To tension a robot's rubber track, the front wheel's axle is pushed along slots in two side plates. This part sits on the axle's end, flat against the plate, and does the pushing. Datum: the slot's middle; x along the slot towards the track's middle, y up.

- Axle end, 11.98 mm in diameter with a flat 4.5 mm from its axis; it turns with this part.
- Fixed pin, 6 mm in diameter, stands out of the plate at (21, 6) mm.
- The axle must travel 12 mm in all; the slot allows 7 mm each way.
- A 17 mm washer and an M6 screw on the axle's end lock the setting.
- A fitter turns it with a 6 mm hexagon key, with the washer in place.
- Load: up to 313 N from the axle against the pin.
- Slush and grit.
- Four a year.

A round disc mounted off centre gives fine adjustment from a single turning movement, and it can be cut flat. The disc has an 18 mm radius, and its centre lies 6 mm from the axle, so half a turn moves the axle 12 mm. With the throw upright, the disc's centre is level with the pin and 18 + 3 = 21 mm from it, which is the slot's middle.

The axle's seat is 12.2 mm across with a flat 4.6 mm from its centre, 0.1 mm off the axle's own flat. The wall round it is still 5.9 mm at its thinnest, opposite the throw.

The key's hexagon, 6.1 mm across flats, sits 16.5 mm from the axle's centre and leaves 4.4 mm to the rim. It clears the 17 mm washer, so the belt can be tensioned while the screw is only loosened.

Stainless 304, 4.76 mm thick, resists wear against the pin and needs no coating that would rub off. It is laser-cut and tumbled.

The model, in FreeCAD:

```python
"""Eccentric. Turns with the idler's axle against a pin in the plate, and so moves the axle along its slot. Drawn about the axle's centre, with x along the throw, which points up when the axle is at the slot's middle."""

import math

import FreeCAD as App
import Part
from FreeCAD import Vector

PLATE = 4.76
SMALL = (12, 18.4, 32, 10)
FLAT_AT = 4.5
SLOT_PLAY = 0.2
CAM_R = 18
CAM_THROW = 6
CAM_KEY = 6.1
CAM_KEY_AT = 16.5

seat = Part.makeCylinder((SMALL[0] + SLOT_PLAY) / 2, PLATE)
seat = seat.cut(Part.makeBox(SMALL[0], SMALL[0], PLATE, Vector(FLAT_AT + SLOT_PLAY / 2, -SMALL[0] / 2, 0)))

key_r = CAM_KEY / 2 / math.cos(math.radians(30))
corners = []
for i in range(6):
    a = math.radians(30 + 60 * i)
    corners.append(Vector(CAM_KEY_AT + key_r * math.cos(a), key_r * math.sin(a), 0))
key = Part.Face(Part.makePolygon(corners + corners[:1])).extrude(Vector(0, 0, PLATE))

cam = Part.makeCylinder(CAM_R, PLATE, Vector(CAM_THROW, 0, 0))
cam = cam.cut(seat).cut(key)

result = cam
Part.show(result)
```
